Behind a robot's base is a cast connector box, closed by a flat steel panel that carries the sockets. The panel is 254 mm wide and 246 high with 10 mm corners. The box's opening is 212 by 206 mm with 16 mm corners, centred behind it, and its rim is machined flat. Eight M6 screws hold the panel. From the centre they stand at ±116 across and ±80 up, and at ±60 across and ±114 up.

Dust and splashing water must stay out, to IP54. Fitters open the panel for service, so the seal must stay in place while the panel is offered up with cables attached. Yearly quantity: 400.

Screws stand all along a rim only 20 to 21 mm wide, so I cover the whole rim with one flat frame. It follows the panel outside and the opening inside, and nothing hangs into the cables' way.

It is die-cut from 2 mm NBR sheet. The eight screw holes are 6.6 mm, and at least 5.7 mm of rubber stays beside each. They don't hold the frame while the panel goes on: they are 0.6 mm wider than the screws, which only go in once the panel is in place. Left loose, the frame could slip off the upright rim in that time. One face is therefore bonded all round to the box's clean, dry rim, with a thin coat of contact adhesive for nitrile rubber, before the panel is offered up; the other face stays dry, so that the panel comes off for service. A worn frame has to be scraped off the rim before a new one is bonded on. I allow for 1.6 mm when tightened, a squeeze of one fifth.

The part in CadQuery (millimetres):

```python
"""Panel gasket."""

import cadquery as cq


def grid(xs, ys):
    return [(x, y) for x in xs for y in ys]


CLEAR = {4: 4.5, 5: 5.5, 6: 6.6, 8: 9, 10: 11, 12: 13.5, 16: 17.5}
GASKET = 2
BOX_W = 270
BOX_H = 250
BOX_WALL = 22
PANEL_AT = grid((-116, 116), (-80, 80)) + grid((-60, 60), (-114, 114))
PANEL_SIZE, PANEL_R, BOX_R = (254, 246), 10, 16
BOX_MOUTH = BOX_W - 2 * BOX_WALL - 14, BOX_H - 2 * BOX_WALL


def rounded_plate(size, radius, thickness):
    return (
        cq.Workplane("XY")
        .box(*size, thickness, centered=(True, True, False))
        .edges("|Z")
        .fillet(radius)
    )


# One face is bonded to the box's rim before the panel is offered up; the other stays dry
result = (
    rounded_plate(PANEL_SIZE, PANEL_R, GASKET)
    .cut(rounded_plate(BOX_MOUTH, BOX_R, GASKET))
    .faces(">Z")
    .workplane(origin=(0, 0, 0))
    .pushPoints(PANEL_AT)
    .hole(CLEAR[6])
)
```
